Four fans come out of a duct's mouth together on this plate when one needs changing. Datum: centre of the mouth, y across, z up; mm.

- Mouth: 670 x 148.3 outside. M4 nuts at y 0, ±150 and ±318, z ±61.15, placed to bend and weld tolerance.
- Headed studs at y ±300, z ±61.15: neck 2.5 across and 2 long, head 4.5. They should carry the plate while its screws are out.
- Fans: 120 frames, 116 bore, M4 holes on a 105 square, at y ±75 and ±225, inside the mouth. They can rise 4.15 before they touch it.
- Panel sockets: M16 neck with a flat 7 from its axis, toward +y, at y ±150, z ±18.
- Two handles: M4 at y ±300, z ±38.
- Tray mass about 2 kg. Yearly need 1,000.

Everything mounts on one plane, so the plate is a flat laser blank of 1.5 mm 5052, powder coated, with no bends. It covers the mouth's full 670 x 148.3, with corners rounded by 2.

The studs carry about 20 N in all. Each gets a keyhole: a 6.5 opening for the head, and above it a slot 3 wide for the neck. The plate is lifted 3.5 to come free, within the fans' 4.15. At 1.5 thick it has 0.5 play under the stud heads.

Screw holes to the mouth are 5.5, to absorb the tolerance of its nuts; fan and handle holes are 4.5. Socket holes are D-shaped with 0.2 play, so a socket can't turn while its nut is tightened. Between neighbouring fan openings 34 mm of sheet remains, enough for the sockets.

The part in build123d (millimetres):

```python
"""Fan plate, drawn flat about the mouth's centre: x here is the brief's y, y is its z, and z points out of the mouth."""

from build123d import *

sheet_t = 1.5
paint_gap = 0.2  # room for the powder between the duct's roof and a sheet cover that laps over it
m4_clear = 4.5
m4_wide = 5.5  # takes up the tolerance of bends and welds
cover_w = 470
cover_h = 150
step_count = 7
riser = 12.5
shoulder = 25
mouth_y = cover_w / 2 + shoulder + (step_count - 1) * riser
duct_h = cover_h - sheet_t - paint_gap
ear_screw_z = 13
end_screw_y = 318
fan_count, fan_pitch = 4, 150
fan_bore = 116
fan_square = 105
socket_z, socket_neck, socket_flat, socket_play = 18, 16, 7, 0.2
keyhole_d, keyhole_w, keyhole_lift = 6.5, 3, 3.5
handle_span = 76


def row(count, pitch):
    """Evenly spaced places about zero."""
    return [(i - (count - 1) / 2) * pitch for i in range(count)]


fan_ys = row(fan_count, fan_pitch)
ear_ys = [-end_screw_y, *row(fan_count - 1, fan_pitch), end_screw_y]
stud_ys = row(2, fan_count * fan_pitch)
socket_holes = [(y, z) for y in row(fan_count // 2, 2 * fan_pitch) for z in (-socket_z, socket_z)]
handle_feet = [(0, z) for z in row(2, handle_span)]
handle_holes = [(y, z) for y in stud_ys for _, z in handle_feet]
fan_holes = [(x, y) for x in row(2, fan_square) for y in row(2, fan_square)]
tray_holes = [(y, z) for z in row(2, duct_h - 2 * ear_screw_z) for y in ear_ys]
keyholes = [(y, z) for z in row(2, duct_h - 2 * ear_screw_z) for y in stud_ys]


def socket_section(play):
    """The connector's neck with its flat."""
    with BuildSketch(mode=Mode.PRIVATE) as neck:
        Circle(socket_neck / 2 + play)
        split(bisect_by=Plane.YZ.offset(socket_flat + play), keep=Keep.BOTTOM)
    return neck.sketch


with BuildPart() as plate:
    with BuildSketch():
        RectangleRounded(2 * mouth_y, duct_h, 2)
        with Locations([(y, 0) for y in fan_ys]):
            Circle(fan_bore / 2, mode=Mode.SUBTRACT)
            with Locations(fan_holes):
                Circle(m4_clear / 2, mode=Mode.SUBTRACT)
        with Locations(tray_holes):
            Circle(m4_wide / 2, mode=Mode.SUBTRACT)
        with Locations(handle_holes):
            Circle(m4_clear / 2, mode=Mode.SUBTRACT)
        with Locations(socket_holes):
            add(socket_section(socket_play), mode=Mode.SUBTRACT)
        with Locations([(y, z - keyhole_lift) for y, z in keyholes]):
            Circle(keyhole_d / 2, mode=Mode.SUBTRACT)
        with Locations([(y, z - keyhole_lift / 2) for y, z in keyholes]):
            SlotCenterToCenter(keyhole_lift, keyhole_w, rotation=90, mode=Mode.SUBTRACT)
    extrude(amount=sheet_t)

result = plate.part
```
